- Holds one end of a turbine's shaft; the same housing serves a locating ball bearing and a floating roller bearing.
- Datum: the bearing's centre.
- Bearing: 215 mm outside, 47 wide. A cover at each end reaches in to its outer ring with a 31.5 mm spigot; ten M12 ties on a 240 mm circle join the covers.
- Decks on both sides: tops 10 mm below the axis, inner edges 158 mm from it. Each has M16 threads 182 mm out and 26 to either side, with a 10 mm pin between.
- Below deck level the housing hangs in a dry trough of 150 mm inner radius.
- The shaft lifts out upward with its housings.
- The jet pushes the shaft sideways with 23.5 kN at most; up to 63 % reaches one bearing.
- Grease comes from above and must pass the outer ring to the inner cover. An M10×1 thermometer with a 90 mm stem enters from one side.
- 80 a year.

The housing hangs between two decks, so it is a thick ring with a foot on each side. The shape is round and simple, which suits a sand casting in grey iron, turned and then ground in the seat.

The soles lie only 10 mm below the axis. The sideways push of 0.63 × 23.5 = 15 kN therefore tips the housing with just 150 N·m. Four M16 screws from above hold the feet, and two pins fix its place; with the screws out, it lifts off.

The 215.04 mm bore runs straight through its 110 mm length. The covers hold the outer ring, so no shoulder is needed and one casting suits both bearings. At 276 mm outside, the ring leaves 12 mm to the trough.

A groove 8 mm wide and 3 deep along the top of the bore leads the grease past the outer ring. The thermometer's pocket runs in through one foot and ends about 5 mm from the seat, where it feels the bearing's heat.

The model, in OpenSCAD:

```openscad
// Bearing housing. Hangs in its trough by two feet, which are dowelled to the deck.

$fn = 96;
FINE = 360;  // facets of the large radii
eps = 0.01;

DECK_TOP = 870;
AXIS_Z = 880;
DOWEL_D = 10;
DOWEL_IN = 15;
JOURNAL_D = 100;
MAIN_BEARING = [JOURNAL_D, 215, 47];  // 6320 and NU320, clearance C3
MAIN_SEAT = MAIN_BEARING[1] + 0.04;  // H7
HOUSING_R = 138;
HOUSING_L = 110;
FOOT_X = 203;
FOOT_H = 50;
FOOT_SOLE = DECK_TOP - AXIS_Z;
FOOT_BLEND = 6;
FOOT_SINK = 8;
FOOT_BOLT_X = 182;
FOOT_BOLT_ZS = [-26, 26];
PROBE_UP = 25;
PROBE_HOLE = [9, 92];
PROBE_TAP_L = 14;
NIPPLE_THREAD = 10;
NIPPLE_SEAT = 20;
NIPPLE_SINK = 2;
GREASE_WAY = [8, 3];
COVER_CIRCLE = 240;
COVER_BOLTS = 10;
// ISO 273 medium, DIN 974
CLEARANCE_12 = 13.5;
CLEARANCE_16 = 17.5;
COUNTERBORE_16 = 26;

CENTRE = [[0, 0]];
FOOT_SCREWS = [for (z = FOOT_BOLT_ZS, x = [-FOOT_BOLT_X, FOOT_BOLT_X]) [z, x]];
FOOT_DOWELS = [for (x = [-FOOT_BOLT_X, FOOT_BOLT_X]) [0, x]];

top = FOOT_SOLE + FOOT_H;
back = -HOUSING_L / 2;
front = HOUSING_L / 2;

// Bores right through along Z, with a lead-in at both mouths.
module seat(d, lead = 1) {
    r = d / 2;
    rotate_extrude($fn = FINE)
        polygon([
            [0, back - eps], [r + lead + eps, back - eps], [r, back + lead],
            [r, front - lead], [r + lead + eps, front + eps], [0, front + eps]
        ]);
}

// Places are [z, x], depths run along Y.
module holes_from_above(places, d, start, end) {
    for (p = places)
        translate([p[1], start, p[0]])
            rotate([-90, 0, 0])
                cylinder(d = d, h = end - start);
}

// Thermometer pocket, bored from the end of the left foot.
module probe_hole(d, depth) {
    translate([-FOOT_X - eps, PROBE_UP, 0])
        rotate([0, 90, 0])
            cylinder(d = d, h = depth + eps);
}

// Fills the corner between the round housing and the top of a foot.
module foot_blend() {
    y = top + FOOT_BLEND;
    x = sqrt(pow(HOUSING_R + FOOT_BLEND, 2) - y * y);
    difference() {
        polygon([[0, 0], [x, 0], [x, y]]);
        translate([x, y]) circle(FOOT_BLEND);
    }
}

module feet_outline() {
    difference() {
        circle(HOUSING_R, $fn = FINE);
        // flats below the feet
        for (side = [0, 1])
            mirror([side, 0])
                translate([HOUSING_R - 1, -HOUSING_R])
                    square([FOOT_X - HOUSING_R + 1, HOUSING_R + FOOT_SOLE + eps]);
    }
    translate([-FOOT_X, FOOT_SOLE]) square([2 * FOOT_X, FOOT_H]);
    for (side = [0, 1])
        mirror([side, 0]) foot_blend();
}

module housing() {
    difference() {
        translate([0, 0, back])
            linear_extrude(HOUSING_L) feet_outline();

        seat(MAIN_SEAT);

        for (k = [0 : COVER_BOLTS - 1])
            rotate([0, 0, k * 360 / COVER_BOLTS])
                translate([COVER_CIRCLE / 2, 0, back - eps])
                    cylinder(d = CLEARANCE_12, h = HOUSING_L + 2 * eps);

        holes_from_above(FOOT_SCREWS, CLEARANCE_16, FOOT_SOLE - eps, top + eps);
        holes_from_above(FOOT_SCREWS, COUNTERBORE_16, top - FOOT_SINK, top + eps);
        holes_from_above(FOOT_DOWELS, DOWEL_D, FOOT_SOLE - eps, FOOT_SOLE + DOWEL_IN);

        holes_from_above(CENTRE, NIPPLE_THREAD - 1, 0, HOUSING_R + eps);
        holes_from_above(CENTRE, NIPPLE_THREAD, HOUSING_R - PROBE_TAP_L, HOUSING_R + eps);
        holes_from_above(CENTRE, NIPPLE_SEAT, HOUSING_R - NIPPLE_SINK, HOUSING_R + eps);

        // leads the grease past the outer ring
        translate([-GREASE_WAY[0] / 2, 0, back - eps])
            cube([GREASE_WAY[0], MAIN_BEARING[1] / 2 + GREASE_WAY[1], HOUSING_L + 2 * eps]);

        probe_hole(PROBE_HOLE[0], PROBE_HOLE[1]);
        probe_hole(NIPPLE_THREAD, PROBE_TAP_L);
    }
}

housing();
```
